- Front and top cover of an indoor robot's body, painted, seen by the public from close up.
- Outer line in side view, as distance ahead of the neck axis / height above the floor: 257/304, 161/745, 143/776, 174/838, 130/977, then level to 100 behind the axis.
- Side formers: inner faces 163 from the middle at height 303, leaning inward 3.3°. The skin is joined to them along both edges.
- Inserts, flush with the outside: monitor frame 242.2 x 422.2, middle 231 up the lowest facet; two sensor frames 71.2 x 26.2, 86 either side, 42 up the third; display frame 167.2 x 99.2, 74 up the fourth.
- Neck: a 41.8 spigot and four M3 screws on a 54 circle clamp the top.
- Load: a 0.25 kg display, and visitors' hands.
- 20 a year; no money for moulds.

Every facet is flat and every crease runs straight across, so one sheet can make the whole front without a mould. I use 4 mm ABS, routed flat with all its openings, then bent hot over a form at four lines (a laser would melt the edges and give off hydrogen cyanide; the windows' 3 mm corners suit a 6 mm cutter): 18°, 57°, 44° and 72°, each with an 8 mm inside radius. ABS softens evenly, cements well to the formers and takes paint.

The side edges are cut to the 3.3° taper with 0.1 mm left for cement, so the skin is about 326 wide at the foot and 248 at the top. Each window is 0.8 mm larger than its insert. The monitor's window is 243 wide and leaves only about 16 mm of sheet on each side at its upper end. These long strips are weak until the frame is glued in, so the skin must be handled with care before then.

The top has a 43 mm hole for the spigot and four of 4.5 mm for the screws.

The part in CadQuery (millimetres):

```python
"""Front skin."""

import math
import cadquery as cq

BOTH = (1, -1)
SKIN = 4
GLUE = 0.1
CLEAR = {3: 3.4, 4: 4.5, 5: 5.5, 6: 6.6, 8: 9}
BASE_TOP = 303
BASE_Y = 280
BODY_TOP, BODY_X, LEAN = 977, 175, 3.3
PROFILE = [(-257, 304), (-161, 745), (-143, 776), (-174, 838), (-130, BODY_TOP), (138, BODY_TOP), (212, 800), (205, 620), (268, 304)]
SKIN_R = 8
TOP_SEAM = (100, BODY_TOP)
FRONT_SKIN = PROFILE[:5] + [TOP_SEAM]
FORMER_T = 12
NECK_HOLE = 43
WINDOW, WINDOW_S, WINDOW_R = (243, 423), 231, 3
CHEST_WINDOW = (168, 100)
CHEST_S = 74
IR_WINDOW = (72, 27)
IR_X = 86
IR_S = 42
PAN_BOLT_R = 27


def turns(corners):
    """The angle by which a line of corners turns left at each inner one."""
    ways = [math.atan2(b[1] - a[1], b[0] - a[0]) for a, b in zip(corners, corners[1:])]
    return [math.degrees(math.remainder(b - a, math.tau)) for a, b in zip(ways, ways[1:])]


def shifted(corners, by):
    """The line of corners, moved to the right of its way."""
    ways = [(cq.Vector(b) - cq.Vector(a)).normalized() for a, b in zip(corners, corners[1:])]
    sides = [cq.Vector(w.y, -w.x) for w in (ways[0], *ways, ways[-1])]
    moved = [cq.Vector(c) + (a + b) * (by / (1 + a.dot(b))) for c, a, b in zip(corners, sides, sides[1:])]
    return [(p.x, p.y) for p in moved]


def section_of(corners, t, r):
    """The cross-section of a bent sheet."""
    bends = turns(corners)
    near = [0, *(r + t * (a < 0) for a in bends), 0]
    far = [0, *(r + t * (a > 0) for a in bends), 0]
    points = [cq.Vector(c) for c in corners + shifted(corners, t)[::-1]]
    radii = near + far[::-1]

    section = cq.Workplane("YZ").moveTo(points[0].x, points[0].y)
    for k in range(1, len(points)):
        p, radius = points[k], radii[k]
        if not radius:
            section = section.lineTo(p.x, p.y)
            continue
        a, b = (points[k - 1] - p).normalized(), (points[k + 1] - p).normalized()
        half = math.acos(a.dot(b)) / 2
        start = p + a * (radius / math.tan(half))
        middle = p + (a + b).normalized() * (radius / math.sin(half) - radius)
        end = p + b * (radius / math.tan(half))
        section = section.lineTo(start.x, start.y).threePointArc((middle.x, middle.y), (end.x, end.y))
    return section.close()


def flange(corners, k, along=0, across=0):
    """A frame on the k-th flat of a bent sheet: x across, y along the flat, z out of it."""
    a, b = (cq.Vector(c) for c in corners[k:k + 2])
    way = (b - a).normalized()
    p = a + way * along
    return cq.Plane(origin=(across, p.x, p.y), xDir=(1, 0, 0), normal=(0, -way.y, way.x))


SCREEN_FRAME = flange(FRONT_SKIN, 0, WINDOW_S)
IR_FRAMES = [flange(FRONT_SKIN, 2, IR_S, s * IR_X) for s in BOTH]
CHEST_FRAME = flange(FRONT_SKIN, 3, CHEST_S)


def taper():
    """The body's front view between its two formers."""
    foot = BODY_X - FORMER_T - GLUE
    top = foot - (BODY_TOP + SKIN - BASE_TOP) * math.tan(math.radians(LEAN))
    return cq.Workplane("XZ").polyline([(-foot, BASE_TOP), (foot, BASE_TOP), (top, BODY_TOP + SKIN), (-top, BODY_TOP + SKIN)]).close()


skin = section_of(FRONT_SKIN, SKIN, SKIN_R).extrude(BODY_X, both=True)
skin = skin.intersect(taper().extrude(BASE_Y, both=True))

for frame, size in ((SCREEN_FRAME, WINDOW), (CHEST_FRAME, CHEST_WINDOW), *((f, IR_WINDOW) for f in IR_FRAMES)):
    window = cq.Sketch().rect(*size).vertices().fillet(WINDOW_R).reset()
    skin = skin.cut(cq.Workplane(frame).placeSketch(window).extrude(SKIN + 0.1, both=True))

skin = (
    skin.copyWorkplane(cq.Workplane("XY", origin=(0, 0, BODY_TOP)))
    .circle(NECK_HOLE / 2)
    .polarArray(PAN_BOLT_R, 0, 360, 4)
    .circle(CLEAR[4] / 2)
    .cutBlind(-(SKIN + 1))
)

result = skin
```
